This part closes a toy quadcopter's hollow arm from below and lands on the ground. Datum: ground under the rotor axis, x outward, z up.

- Upper half: meets at z = 31. Its 3.5 mm screw bosses end at z = 32.1 (x = −26.5) and 33.8 (x = −52).
- Body: seats for the arm's floor at z = 23, with a screw socket at (−62.8, −9.0) and a 3 mm dowel hole at (−72.3, 6.9).
- Screws: 1.7 × 5 mm, thread-forming, with 3.2 mm heads, driven from below into the upper half's two bosses and into this part at the body's socket.
- Landing: 15 N upward.
- Gear: 22.5 mm across, z = 24 to 26.2. Its shaft ends at z = 22.5 and may sink 0.3 mm.
- Motor: 8 mm can at x = −13, face at z = 28, to be kept from sliding down; 5 mm pinion below.
- Lamp board: 16 × 8 mm, 1.5 mm holes 12 mm apart, centred at x = −39, z = 26.5, shining down.
- Lamp lens: clear 5.8 × 3.8 mm pane under an 8 × 6 mm flange, glued in from inside below the lamp board.
- Guard: band from z = 27.6, 43° to each side; 1.4 mm screw at x = 15.1.
- Clockwise arms must be recognisable.
- 200,000 a year.

Foot, gear pod and beam are one ABS shell with 0.9 mm walls, so a landing strains no joint between foot and beam. The foot is hollow and tapers from 15.6 × 10.4 mm at the pod to a 7.8 × 4.8 mm sole.

At the root a screwed heel with a 1 mm spigot and a 3 mm dowel stand about 19 mm apart, which fixes the arm's direction. A rib ties the heel to the inner screw tube.

Two small walls serve the drive. A fin in the foot ends at z = 22.2, so the spindle can sink only 0.3 mm when its propeller is off. A rib ends 0.15 mm under the motor's rim and keeps it in its sleeve; it stands 0.4 mm clear of the pinion.

The lamp board sits on two stepped pegs over a 6 × 4 mm window. One raised dot under the beam marks the clockwise arm.

The part in CadQuery (millimetres):

```python
"""Arm bottom CW."""

import math
import cadquery as cq

WALL = 1.0
ARM_WALL = 0.9
GAP = 0.15  # between the rib and the motor's rim
PILOT_D, PILOT_DEEP, CLEAR_D = 1.35, 4.8, 1.9
BOSS_D, WELL_D, TUBE_D, SOCKET_DEEP = 3.5, 3.5, 5.5, 1
ARM_SEAM, ARM_FLOOR, ARM_BEVEL, ARM_DRAFT = 31, 23, 1.2, 2
SEAM_GROOVE = 0.3
BEAM = [(-78, 11), (-12, 6.3)]  # x, half width
ROOT_X, ROOT_SKEW = -66.5, 36
ROOT_PLANE = cq.Plane(
    (ROOT_X, 0, 0),
    (math.cos(math.radians(ROOT_SKEW)), math.sin(math.radians(ROOT_SKEW)), 0),
    (0, 0, 1),
)  # its y runs along the slanted root
HEEL = (-2.3, -9.5)
DOWEL = (-0.6, 9)
HEEL_H = 5.5
DOWEL_D = 3
DOWEL_L = 2.2
ARM_SCREWS = [((-26.5, 0), 32.1), ((-52, 0), 33.8)]  # place, z of the boss's end
POD_R = 13.3
POD_FLOOR = 20
POD_TAIL_X, POD_TAIL_R = -18.5, 4.5
FOOT_TOP, FOOT_SOLE = (-4, 11.6, 5.2), (-3, 4.8, 2.4)  # x from, x to, half width
LUG_X = 15.1
LUG_R = 1.9
LUG_Z = 27.6
GUARD_SCREW_D = 1.4
LAMP_X = -39
LAMP_Z = 26.5
LAMP_PEG = 6
PANE_L, PANE_W = 6, 4
DOT_D = 1.2
DOT_H = 0.25
ARM_DOT_X = -32
MODULE = 0.4
GEAR_TEETH = 55
PINION_TEETH = 10
MOTOR_X = -MODULE * (GEAR_TEETH + PINION_TEETH) / 2
MOTOR_Z = 28
END_FLOAT = 0.3
SHAFT_Z = 22.5
BAND_ANGLE = 43


def tan(degrees):
    return math.tan(math.radians(degrees))


def on_root(at):
    """A point of the root's plane in the arm's frame."""
    return ROOT_PLANE.toWorldCoords(at).toTuple()[:2]


def rectangle(x0, x1, y0, y1, r=0):
    return [(x0, y0, r), (x1, y0, r), (x1, y1, r), (x0, y1, r)]


def inset(corners, by):
    """An anticlockwise convex outline moved inward."""
    moved = []
    for before, (x, y, r), after in zip([corners[-1], *corners], corners, [*corners[1:], corners[0]]):
        a = cq.Vector(x - before[0], y - before[1]).normalized()
        b = cq.Vector(after[0] - x, after[1] - y).normalized()
        step = cq.Vector(-a.y - b.y, a.x + b.x) * (by / (1 + a.dot(b)))
        moved.append((x + step.x, y + step.y, r and max(r - by, 0.2)))
    return moved


def outline(corners):
    """A sketch through corners x, y, radius."""
    points = [(x, y) for x, y, _ in corners]
    sketch = cq.Sketch().polygon([*points, points[0]])
    for x, y, r in corners:
        if r:
            sketch = sketch.vertices(cq.selectors.NearestToPointSelector((x, y, 0))).fillet(r).reset()
    return sketch


def lofted(corners0, z0, corners1, z1, plane="XY"):
    """A straight-sided body between two outlines at these heights over the plane."""
    return (
        cq.Workplane(plane)
        .placeSketch(
            outline(corners0).moved(cq.Location(cq.Vector(0, 0, z0))),
            outline(corners1).moved(cq.Location(cq.Vector(0, 0, z1))),
        )
        .loft(ruled=True)
    )


def drafted(corners, z0, z1, draft=1, plane="XY"):
    """A prism that has this outline at z0 and narrows toward z1."""
    return lofted(corners, z0, inset(corners, abs(z1 - z0) * tan(draft)), z1, plane)


def peg(at, z0, z1, d, draft=0.7):
    """A round boss or core pin, d across at its free end z1 and thicker toward its root z0."""
    root, way = cq.Vector(*at, z0), cq.Vector(0, 0, z1 - z0)
    high = abs(z1 - z0)
    if draft:
        solid = cq.Solid.makeCone(d / 2 + high * tan(draft), d / 2, high, root, way)
    else:
        solid = cq.Solid.makeCylinder(d / 2, high, root, way)
    return cq.Workplane(obj=solid)


def pilot(at, z, way, d=PILOT_D, deep=PILOT_DEEP):
    """The cored hole of a thread-forming screw that enters at z, with its lead-in."""
    return peg(at, z - way, z + way * deep, d - 0.05, 0.6).union(peg(at, z - way * 0.1, z + way * 0.3, d, 35))


def screw_well(at, mouth, seat):
    """The well in which a screw's head sits, cored from below."""
    return peg(at, mouth - 1, seat, WELL_D, 0.6)


def screw_seat(at, z):
    """The socket that centres a boss standing at z, and the screw's hole under it."""
    return peg(at, z + SOCKET_DEEP + 0.1, z, BOSS_D + 0.2, 5).union(peg(at, z + 0.5, z - WALL - 0.5, CLEAR_D, 0))


def rib(a, b, z0, z1, thick):
    """A wall from a to b that is rooted at z0, and has this thickness at its free edge z1."""
    a, b, half = cq.Vector(*a), cq.Vector(*b), thick / 2 + abs(z1 - z0) * tan(0.6)
    return drafted(rectangle(0, (b - a).Length, -half, half), z0, z1, 0.6, cq.Plane(a, b - a, (0, 0, 1)))


def beam_section(x, wall, past):
    """The arm's lower section, from past the seam to its floor."""
    (x0, root), (x1, end) = BEAM
    half = root + (end - root) * (x - x0) / (x1 - x0)
    lean = lambda z: half + (z - ARM_SEAM) * tan(ARM_DRAFT)
    r = 0 if wall else 0.8
    start, bevel_z = ARM_SEAM + past, ARM_FLOOR + ARM_BEVEL
    side = [(lean(start), start, 0), (lean(bevel_z), bevel_z, r), (half - 1.3 * ARM_BEVEL, ARM_FLOOR, r)]
    return inset([*((-y, z, r) for y, z, r in side), *reversed(side)], wall)


def beam(wall=0.0):
    """The arm's beam below its seam; with a wall, the room inside, which runs past the seam and the root."""
    past = wall and wall + 1
    x0, x1 = BEAM[0][0] - wall, BEAM[1][0]
    return lofted(beam_section(x0, wall, past), x0, beam_section(x1, wall, past), x1, "YZ")


def teardrop(r, tail_x, tail_r, z):
    """A circle round the rotor axis, drawn out toward a second one."""
    sin = (r - tail_r) / -tail_x
    cos = math.sqrt(1 - sin * sin)
    a, b = (-r * sin, r * cos), (tail_x - tail_r * sin, tail_r * cos)
    return (
        cq.Workplane("XY", origin=(0, 0, z))
        .moveTo(a[0], -a[1])
        .threePointArc((r, 0), a)
        .lineTo(*b)
        .threePointArc((tail_x - tail_r, 0), (b[0], -b[1]))
        .close()
        .val()
    )


def pod_plan(z, less):
    return teardrop(POD_R - less, POD_TAIL_X, POD_TAIL_R - less, z)


def pod_cup(wall=0.0):
    """The pod below the seam; its floor rises toward the beam."""
    start, floor = ARM_SEAM + bool(wall), POD_FLOOR + wall
    lean = lambda z: wall + (ARM_SEAM - z) * tan(ARM_DRAFT)
    below = (
        cq.Workplane(cq.Plane((-14, 0, POD_FLOOR), (1, 0, -0.37), (0.37, 0, 1)))
        .workplane(offset=wall)
        .rect(80, 80)
        .extrude(-20)
    )
    cup = cq.Workplane(
        obj=cq.Solid.makeLoft([pod_plan(start, lean(start)), pod_plan(floor, lean(floor))], True)
    ).cut(below)
    if not wall:
        cup = (
            cup.edges()
            .filter(lambda e: e.BoundingBox().zmax < POD_FLOOR + 4 and e.BoundingBox().xlen > 0.1)
            .fillet(0.6)
        )
    return cup


def foot(wall=0.0):
    plan = lambda x0, x1, half: inset(rectangle(x0, x1, -half, half, 1.3), wall)
    return lofted(plan(*FOOT_SOLE), 1.5 * wall, plan(*FOOT_TOP), POD_FLOOR + 0.3 + wall)


def lug_plan():
    """The lug that takes the guard's screw, at the pod's outer end."""
    return rectangle(POD_R - 0.8, LUG_X + LUG_R, -LUG_R, LUG_R, 1.5)


def root_cut():
    """All that lies beyond the arm's slanted root."""
    return cq.Workplane(ROOT_PLANE).pushPoints([(-15, 0)]).box(30, 60, 50, centered=(True, True, False))


def bulkhead(root_z, edge_z):
    """The wall that closes a shell just inside the root."""
    return rib(on_root((0.8, -16)), on_root((0.8, 16)), root_z, edge_z, ARM_WALL)


def root_lobe(at, d, z0, z1):
    """A lobe that reaches from the bulkhead round a point of the root's plane."""
    (x, y), r = at, d / 2
    return drafted(
        [(x - r, y - r, r - 0.1), (1, y - r, 0), (1, y + r, 0), (x - r, y + r, r - 0.1)], z0, z1, 0.6, ROOT_PLANE
    )


def guard_window(z):
    """The opening for the guard's band, from the seam to z."""
    angle = math.radians(BAND_ANGLE)
    corners = [
        (r * math.cos(angle), side * r * math.sin(angle), 0) for r, side in ((9, -1), (23, -1), (23, 1), (9, 1))
    ]
    return drafted(inset(corners, -0.2), ARM_SEAM + 0.5, z)


def arm_bottom_room(wall):
    return beam(wall).union(pod_cup(wall)).union(foot(wall))


bottom = beam().union(pod_cup()).union(foot()).union(drafted(lug_plan(), LUG_Z, POD_FLOOR))
bottom = bottom.cut(
    drafted(rectangle(-90, 20, -20, 20), ARM_SEAM - SEAM_GROOVE, ARM_SEAM + 0.5, 0).cut(arm_bottom_room(SEAM_GROOVE))
)

# The room inside, less the bulkhead, the heel's rib and the fin on which the spindle stands while its propeller is fitted
room = (
    arm_bottom_room(ARM_WALL)
    .cut(bulkhead(ARM_FLOOR, ARM_SEAM - 0.5))
    .cut(rib(on_root((0.5, HEEL[1])), ARM_SCREWS[1][0], ARM_FLOOR, ARM_SEAM - 0.5, ARM_WALL))
    .cut(rib((FOOT_TOP[0], 0), (0.6, 0), 0, SHAFT_Z - END_FLOAT, ARM_WALL))
)
bottom = (
    bottom.cut(room)
    .cut(guard_window(LUG_Z))
    .cut(pilot((LUG_X, 0), LUG_Z, -1, 0.8 * GUARD_SCREW_D, 5.7))
    .cut(root_cut())
)

# Screw tubes
for at, z in ARM_SCREWS:
    bottom = (
        bottom.union(peg(at, ARM_FLOOR + 0.5, z + SOCKET_DEEP, TUBE_D))
        .cut(screw_well(at, ARM_FLOOR, z - WALL))
        .cut(screw_seat(at, z))
    )

# Rib that keeps the motor up in its sleeve
bottom = bottom.union(
    drafted(rectangle(MOTOR_X - 5.2, MOTOR_X - 2.95, -0.7, 0.7), POD_FLOOR + 1.6, MOTOR_Z - GAP, 0.6)
)

# Heel with its spigot, and the dowel
bottom = (
    bottom.union(root_lobe(HEEL, BOSS_D + 0.2, ARM_FLOOR, ARM_FLOOR + HEEL_H))
    .union(peg(on_root(HEEL), ARM_FLOOR + 0.5, ARM_FLOOR - SOCKET_DEEP, BOSS_D))
    .cut(pilot(on_root(HEEL), ARM_FLOOR - SOCKET_DEEP, 1))
    .union(root_lobe(DOWEL, DOWEL_D + 0.2, ARM_FLOOR, ARM_FLOOR + HEEL_H))
    .union(peg(on_root(DOWEL), ARM_FLOOR + 0.5, ARM_FLOOR - DOWEL_L, DOWEL_D))
)

# Lamp window, and the stepped pegs of the lamp board
bottom = bottom.cut(
    drafted(
        rectangle(LAMP_X - PANE_L / 2, LAMP_X + PANE_L / 2, -PANE_W / 2, PANE_W / 2, 1),
        ARM_FLOOR + 2,
        ARM_FLOOR - 1,
        0,
    )
)
for at in ((LAMP_X - LAMP_PEG, 0), (LAMP_X + LAMP_PEG, 0)):
    bottom = bottom.union(peg(at, ARM_FLOOR + 0.5, LAMP_Z, 2.4)).union(peg(at, LAMP_Z - 0.1, LAMP_Z + 1.5, 1.3, 2))

# The raised dot that pairs a propeller with its arm
bottom = bottom.union(peg((ARM_DOT_X, 0), ARM_FLOOR + 0.5, ARM_FLOOR - DOT_H, DOT_D, 5))

result = bottom
```
